On a six-wheeled transport vehicle, two rockers swing 2.5 degrees either way on a fixed 30 mm pin. This part holds one rocker's bearings, and 400 are needed a year. Measured along the pin from the part's inboard end, the rocker's 15 mm steel plate lies from 8 to 23 mm; its hole is cut to suit, within an eye of 66 mm. A flanged bronze bush goes into each end, 38 mm outside and 26 mm deep, with a 46 mm flange 4 mm thick outside, and up to 85 mm of length is free. The pin must end up parallel to a machined seat elsewhere on the rocker. The load is 4.4 kN across the pin, with a tilting moment of 110 N m.

The tilting moment sets the length. At 70 mm the two bushes' middles are 48 mm apart, so one of them sees 2.2 kN + 110 N m / 48 mm = 4.5 kN. On 30 x 30 mm that is 5.0 MPa, which is light for bronze.

The part is a plain sleeve, 50 mm outside and 38 mm inside, turned from hollow bar in S235 because it is welded to the rocker's plate. The outside passes through the plate, so a weld can run round it on both faces. The 6 mm wall backs the pressed bushes, and the 50 mm end faces carry their 46 mm flanges.

Welding would pull a finished bore out of line. The bore is therefore turned with stock and finished in the welded rocker, parallel to the machined seat. Chamfers of 0.5 mm lead the bushes in, and the outer edges have 1 mm.

The part in FreeCAD (millimetres):

```python
"""Pivot boss. From its inner face."""

import FreeCAD as App
import Part
from FreeCAD import Vector

BUSH_D = 38
BOSS_D = 50
BOSS_L = 70


def half_section(*points):
    """Half section of a turned piece from (radius, z) corners; a third number chamfers that corner."""
    outline = []
    for i, (r, z, *size) in enumerate(points):
        corner = Vector(r, 0, z)
        if size:
            for other in (points[i - 1], points[(i + 1) % len(points)]):
                along = Vector(other[0], 0, other[1]) - corner
                along.normalize()
                outline.append(corner + along * size[0])
        else:
            outline.append(corner)
    return Part.Face(Part.makePolygon(outline + outline[:1]))


half = half_section((BUSH_D / 2, 0, 0.5), (BOSS_D / 2, 0, 1), (BOSS_D / 2, BOSS_L, 1), (BUSH_D / 2, BOSS_L, 0.5))
boss = half.revolve(Vector(0, 0, 0), Vector(0, 0, 1), 360)

result = boss
Part.show(result)
```
